Along each side of a robot's cabinet, the lower edges of three removable sheet panels must be screwed to the floor plate from outside. Design the piece that joins them.

Measure from the panels' inner face, the floor's top and the middle of the side. The middle panel has M4 screws at x = ±124 and the two end panels at x = ±162, all 12.65 mm above the floor. The floor has M4 threads at x = ±100, 9 mm in from the panels' inner face.

Posts stand on the floor from |x| = 140 to 180, and their outer faces are 17.5 mm in. The wall turns inward at |x| = 189. The load is only the panels' weight and a person leaning on them. Panels come off for service, so the threads must last. Two per robot makes 80 a year.

Two faces at a right angle call for angle stock: 6063-T6, 3 mm thick, sawn to 344 mm and drilled. Nothing needs bending, and the sawn ends stop 17 mm short of where the wall turns.

The foot is 15 mm wide because the posts begin 17.5 mm in; that leaves 2.5 mm beside them, where a 30 mm foot would run into them. The upright is 30 mm tall and backs the panels well above their screws.

Threads cut in 3 mm of soft aluminium would wear out with repeated service. The four panel holes are therefore 5.4 mm, for M4 steel clinch nuts pressed in from the inside. One rail holds both middle and end panels, so it also lines up their faces across each seam. Two 4.5 mm holes in the foot take the floor screws, with a little room to set the rail flush with the panels.

The model, in build123d:

```python
"""Floor rail."""

from functools import cache
from math import radians, tan
from typing import NamedTuple
from build123d import *

PLATE_6 = 6.35
PITCH = {2: 0.4, 2.5: 0.45, 3: 0.5, 4: 0.7, 5: 0.8, 6: 1, 8: 1.25, 10: 1.5}
CLEARANCE = {2: 2.4, 2.5: 2.9, 3: 3.4, 4: 4.5, 5: 5.5, 6: 6.6, 8: 9, 10: 11}
HEAD = {2: 3.8, 2.5: 4.5, 3: 5.5, 4: 7, 5: 8.5, 6: 10, 8: 13, 10: 16}
CLINCH = {4: (5.4, 7.9), 5: (6.4, 8.7)}
SKIN_TOP = 383
FLOOR_TOP = SKIN_TOP + PLATE_6
PANEL_SCREW_Z = 402
PANEL_SCREW_X = 124
SHELL_SCREW_X = 162
RAIL = 30
FLOOR_RAIL = 15
RAIL_WALL = 3
RAIL_FOOT = (100, 9)


class Bore(NamedTuple):
    """One hole: its mouth, the way in, its size, and what is done to it."""
    at: Vector
    way: Vector
    d: float
    depth: float
    kind: str = "plain"
    blind: bool = False
    sink: float = 0
    counter: tuple = (0, 0)

    @property
    def drill_depth(self):
        """A blind thread is drilled three pitches deeper, a blind reamed hole one millimetre."""
        return self.depth + self.blind * (3 * PITCH[self.d] if self.kind == "tap" else self.kind == "ream")


X, Y, Z = Vector(1, 0, 0), Vector(0, 1, 0), Vector(0, 0, 1)
CUT = Mode.SUBTRACT


def on(face, level, points):
    """Mouths on the face that looks along "+z", "-x" and so on; points give the other two coordinates."""
    axis = "xyz".index(face[1])
    return [(Vector(*p[:axis], level, *p[axis:]), (X, Y, Z)[axis] * (-1 if face[0] == "+" else 1)) for p in points]


def plain(d, depth, mouths):
    return [Bore(*m, d, depth) for m in mouths]


def clear(size, depth, mouths, counter=0):
    return [Bore(*m, CLEARANCE[size], depth, counter=(HEAD[size] + 1, counter) if counter else (0, 0)) for m in mouths]


def for_clinch_nuts(size, depth, mouths):
    return plain(CLINCH[size][0], depth, mouths)


@cache
def hole_shape(d, depth, kind, blind, sink, counter):
    mouth = max(d, sink, counter[0]) / 2
    points = [(0, -0.01), (mouth, -0.01)]
    if sink:
        points += [(mouth, 0), (d / 2, (sink - d) / 2)]
    if counter[0]:
        points += [(mouth, counter[1]), (d / 2, counter[1])]
    points.append((d / 2, depth))
    if blind:
        core = {"tap": d - PITCH.get(d, 0), "ream": d - 0.2, "plain": d}[kind] / 2
        depth = Bore(Z, Z, d, depth, kind, blind).drill_depth
        points += [(core, points[-1][1]), (core, depth)] * (kind != "plain")
        depth += core / tan(radians(59))
    return Solid.revolve(Face(Wire.make_polygon([(r, 0, z) for r, z in [*points, (0, depth)]])), 360, Axis.Z)


def drilled(builder, **patterns):
    """Cuts the named hole patterns and gives the finished piece, which keeps their table."""
    tools = [hole_shape(*h[2:]).moved(Plane(h.at, z_dir=h.way).location) for holes in patterns.values() for h in holes]
    add(tools, mode=CUT)
    piece = builder.part
    piece.holes = patterns
    return piece


def outline(points):
    """A polygon; a third number rounds that corner."""
    flat = [p[:2] for p in points]
    turning = sum(a[0] * b[1] - a[1] * b[0] for a, b in zip(flat, flat[1:] + flat[:1]))
    face = Face(Wire.make_polygon(flat if turning > 0 else flat[::-1]))
    for p in points:
        if len(p) > 2 and p[2]:
            face = face.fillet_2d(p[2], [face.vertices().sort_by_distance((*p[:2], 0))[0]])
    return face


def prism(sketch, low, high, axis="z", mode=Mode.ADD):
    """Extrudes one sketch or several along an axis; they are drawn in the other two coordinates."""
    plane, way = {"x": (Plane.YZ, X), "y": (Plane.XZ, Y), "z": (Plane.XY, Z)}[axis]
    faces = [f.moved(Location(way * low) * plane.location) for s in (sketch if isinstance(sketch, list) else [sketch]) for f in s.faces()]
    extrude(faces, amount=high - low, dir=way, mode=mode)


def both_ends(points):
    return sorted({(s * x, v) for x, v in points for s in (-1, 1)})


def angle_rail(length, wide, foot):
    """Angle with its corner on the x axis, its foot along +y and its upright along +z."""
    prism(outline([(0, 0), (wide, 0), (wide, RAIL_WALL), (RAIL_WALL, RAIL_WALL), (RAIL_WALL, RAIL), (0, RAIL)]), -length / 2, length / 2, "x")
    return clear(4, RAIL_WALL, on("+z", RAIL_WALL, both_ends([foot])))


def make_floor_rail():
    z = PANEL_SCREW_Z - FLOOR_TOP
    with BuildPart() as rail:
        feet = angle_rail(2 * SHELL_SCREW_X + 20, FLOOR_RAIL, RAIL_FOOT)
        return drilled(rail, feet=feet, nuts=for_clinch_nuts(4, RAIL_WALL, on("+y", RAIL_WALL, both_ends([(PANEL_SCREW_X, z), (SHELL_SCREW_X, z)]))))


result = make_floor_rail()
```
